- Joins the cylinder of a pump stage to the PTFE film that its oil moves.
- Datum: stage axis, deck's top.
- Deck and chassis: 7.2 mm, bore Ø80; four M4 from below on Ø91, at 45°.
- Cylinder, from below: Ø43.94 spigot to z 7.2, O-ring z 0, flange z -7.2, four M4 on Ø55 at 45°. Piston stops at z 7.5.
- Film Ø102 x 0.25, underside z 13.75, on an 87 x 1.5 O-ring; retainer Ø102.88 x 3, bore 86, eight M2.5 on Ø95 from 22.5°.
- Clamp ring M108 x 1.5, from z 9.5 up, holds the head against 5.0 kN.
- Transducer, fill and bleed plugs: M10 x 1 from z -7.2, radius 31.5, at 0, 180 and 270°. The plugs' O-rings and threads lie 1.5 mm deeper than the transducer's, and their 120° cones shut on Ø3.2 seats at z 4.8.
- The film displaces 8.1 mL each way, plus 0.32 mL with temperature. Oil and air must pass even where it touches metal.
- Up to 8.6 bar; resist if the film tears.
- 600 a year.

The film sets the form of the top. It lies over a dish 4 mm deep that holds about 9.8 mL, so a half-stroke of 8.1 mL plus 0.32 mL for temperature doesn't press it fully home. The dish's edge, where it touches first, has a 35 mm radius, so the film rolls onto it without a crease.

Nine Ø2 holes join the dish to the cylinder, and three more lead to the ports. Channels 1.5 mm wide run from the middle to those ports and rise 2.6 mm on the way, so air and pressure still get through when the film covers the holes. All mouths are chamfered to spare the film.

I turn the body from 316L, since a torn film lets resist in. Thread, register and dish are cut in one chucking; ports, channels and screw holes are milled.

The clamp thread has about 6 mm of full length. At 5.0 kN, with half of that as metal, it shears at 5000 / (π x 107 x 3) = 5 MPa.

A Ø127 flange rests on the deck.

CAD program (CadQuery, mm):

```python
"""Lower body. z = 0 lies on the deck. The dish is pierced in twelve places, and narrow channels rise from its middle to the ports: air and oil reach them even where the film lies on it."""

from math import atan2, cos, hypot, radians, sin, sqrt, tan
import cadquery as cq

M2_5 = (2.5, 0.45)
M4 = (4, 0.7)
PORT_THREAD = (10, 1)
BODY_THREAD = (108, 1.5)
BOX_H = 146
BOX_T = 1.2
DECK_T, CHASSIS_T = BOX_T, 6
CHASSIS_Z = BOX_H - DECK_T - CHASSIS_T
FLANGE_D, FLANGE_T, NECK_D = 127, 3.2, 99.5
RING_Z = 155.5
SPIGOT_D, BODY_CIRCLE = 80, 91
LAND_Z, REGISTER_D, REGISTER_H = 160, 103, 2.5  # the seat of a diaphragm's retainer
RETAINER_CIRCLE = 95
DIAPHRAGM_T = 0.25
BED_Z = LAND_Z - DIAPHRAGM_T
DISH_D, DISH_EDGE_R, DISH_FLOOR_D, DISH_FLOOR_R, DISH_H = 76, 35, 35, 110, 4  # 9.8 mL, and 83 across where its edge runs out
OIL_SEAL = (87, 1.5)
OIL_GROOVE_W = 2
OIL_GROOVE_H = 1.15
OIL_PORT_R, OIL_HOLE_D, OIL_HOLE_MOUTH, FLOOR_CIRCLES = 31.5, 2, 2.8, (24, 35)
OIL_WAY_D, OIL_WAY_DEPTHS = 1.5, (5.5, 2.9)  # under the diaphragm, in the middle and at a port
BLEED_SINK = 1.5
BLEED_SEAT_D = 3.2
BLEED_CONE = 120
BODY_TAP = 6.5
CYLINDER_TAP = 8.5
RETAINER_TAP = 6
FIT = 0.06  # play of a spigot in its register
POINT = 0.3  # length of a 118 degree drill's point, in diameters
CYLINDER_D = 44
CYLINDER_TOP = 153.5
CYLINDER_CIRCLE = 55
PORT_MOUTH_D = 10.9
PORT_MOUTH = 2
PORT_TAP = 9
PORT_DEPTH = 10.5
PORT_LEAD_D = 11.5  # the O-ring's lead-in
UP = cq.Vector(0, 0, 1)


def circle(d, count, start=0):
    angles = [radians(start + 360 * k / count) for k in range(count)]
    return [(d / 2 * cos(a), d / 2 * sin(a)) for a in angles]


BODY_SCREWS = circle(BODY_CIRCLE, 4, 45)
RETAINER_SCREWS = circle(RETAINER_CIRCLE, 8, 22.5)
FLOOR_HOLES = [*circle(FLOOR_CIRCLES[0], 4, 22.5), *circle(FLOOR_CIRCLES[1], 4, 67.5)]
CYLINDER_SCREWS = circle(CYLINDER_CIRCLE, 4, 45)
OIL_PORTS = TRANSDUCER, FILL_PLUG, BLEED_PLUG = [(OIL_PORT_R, 0), (-OIL_PORT_R, 0), (0, -OIL_PORT_R)]
OIL_HOLES = [*OIL_PORTS, (0, 0), *FLOOR_HOLES]
OIL_WAYS = [[cq.Vector(k * x, k * y, BED_Z - BOX_H - depth) for k, depth in enumerate(OIL_WAY_DEPTHS)] for x, y in OIL_PORTS]


def turned(*corners):
    """A round piece, from its (radius, z) corners; a third number rounds the corner."""
    points = [corner[:2] for corner in corners]
    section = cq.Sketch().polygon([*points, points[0]])
    for r, z, *rounded in corners:
        if rounded:
            section = section.reset().vertices(cq.selectors.NearestToPointSelector((r, z, 0))).fillet(*rounded)
    return cq.Workplane("XZ").placeSketch(section.reset()).revolve(360, (0, 0, 0), (0, 1, 0))


def spread(tool, points, z):
    """Copies of a tool at the points, at height z."""
    return cq.Workplane("XY", origin=(0, 0, z)).pushPoints(points).eachpoint(lambda loc: tool.val().moved(loc), True)


def tapping(thread, depth):
    """A blind thread up from z = 0, drilled three pitches deeper, with the drill's point."""
    d, pitch = thread
    drill, end = d - pitch, depth + 3 * pitch
    return turned((0, 0), (d / 2, 0), (d / 2, depth), (drill / 2, depth), (drill / 2, end), (0, end + POINT * drill))


def port(sink=0):
    """A straight-thread port up from z = 0, with an O-ring's seat in its mouth; sink makes that seat so much longer."""
    d, pitch = PORT_THREAD
    mouth, drill = PORT_MOUTH_D / 2, (d - pitch) / 2
    lead = (PORT_LEAD_D / 2 - mouth) / tan(radians(30))
    return turned(
        (0, 0), (PORT_LEAD_D / 2, 0), (mouth, lead), (mouth, sink + PORT_MOUTH), (d / 2, sink + PORT_MOUTH),
        (d / 2, sink + PORT_TAP), (drill, sink + PORT_TAP), (drill, sink + PORT_DEPTH), (0, sink + PORT_DEPTH))


def dish_depth(r):
    """Depth of the dish at a radius within its rounded edge."""
    slope = atan2(DISH_H, (DISH_D - DISH_FLOOR_D) / 2)
    flat = DISH_FLOOR_D / 2 - DISH_FLOOR_R * tan(slope / 2)
    if r <= flat:
        return DISH_H
    if r < flat + DISH_FLOOR_R * sin(slope):
        return DISH_H - DISH_FLOOR_R + sqrt(DISH_FLOOR_R**2 - (r - flat) ** 2)
    return (DISH_D / 2 - r) * tan(slope)


def oil_way(start, end):
    """A round-bottomed channel whose floor runs from start to end."""
    run = end - start
    return (
        cq.Workplane(cq.Plane(start, UP.cross(run), run))
        .center(0, 2 * OIL_WAY_D)
        .slot2D(4 * OIL_WAY_D, OIL_WAY_D, 90)
        .extrude(run.Length)
    )


under, roof, bed, rim, start = (z - BOX_H for z in (CHASSIS_Z, CYLINDER_TOP, BED_Z, LAND_Z + REGISTER_H, RING_Z))
pocket, spigot, crest = CYLINDER_D / 2, (SPIGOT_D - FIT) / 2, BODY_THREAD[0] / 2
inner, outer = ((sum(OIL_SEAL) + k * OIL_GROOVE_W) / 2 for k in (-1, 1))

# The film rolls onto the dish's edge, and can lie in it without yielding.
part = turned(
    (0, roof), (pocket, roof), (pocket, under + 1.5), (pocket + 0.6, under), (spigot - 0.5, under), (spigot, under + 0.5), (spigot, 0),
    (FLANGE_D / 2, 0), (FLANGE_D / 2, FLANGE_T, 2.5), (NECK_D / 2, FLANGE_T), (NECK_D / 2, start), (crest, start), (crest, rim - 1), (crest - 1, rim),
    (REGISTER_D / 2, rim), (REGISTER_D / 2, bed), (outer, bed), (outer, bed - OIL_GROOVE_H), (inner, bed - OIL_GROOVE_H), (inner, bed),
    (DISH_D / 2, bed, DISH_EDGE_R), (DISH_FLOOR_D / 2, bed - DISH_H, DISH_FLOOR_R), (0, bed - DISH_H))

# Where the ports and the cylinder's holes open into the dish
part = part.cut(cq.Workplane("XY", origin=(0, 0, under)).pushPoints(OIL_HOLES).circle(OIL_HOLE_D / 2).extrude(rim - under))
for x, y in OIL_HOLES:
    tip = bed - dish_depth(hypot(x, y)) - OIL_HOLE_MOUTH / 2
    part = part.cut(cq.Workplane(obj=cq.Solid.makeCone(0, OIL_HOLE_MOUTH, OIL_HOLE_MOUTH, cq.Vector(x, y, tip), UP)))
for ends in OIL_WAYS:
    part = part.cut(oil_way(*ends))

bleed_seat = turned((0, 0), (BLEED_SEAT_D / 2, 0), (0, BLEED_SEAT_D / 2 / tan(radians(BLEED_CONE / 2))))
result = (
    part
    .cut(spread(port(), [TRANSDUCER], under))
    .cut(spread(port(BLEED_SINK), [FILL_PLUG, BLEED_PLUG], under))
    .cut(spread(bleed_seat, [FILL_PLUG, BLEED_PLUG], under + BLEED_SINK + PORT_DEPTH))
    .cut(spread(tapping(M4, BODY_TAP), BODY_SCREWS, 0))
    .cut(spread(tapping(M4, CYLINDER_TAP), CYLINDER_SCREWS, under))
    .cut(spread(tapping(M2_5, RETAINER_TAP).rotate((0, 0, 0), (1, 0, 0), 180), RETAINER_SCREWS, bed))
)
```
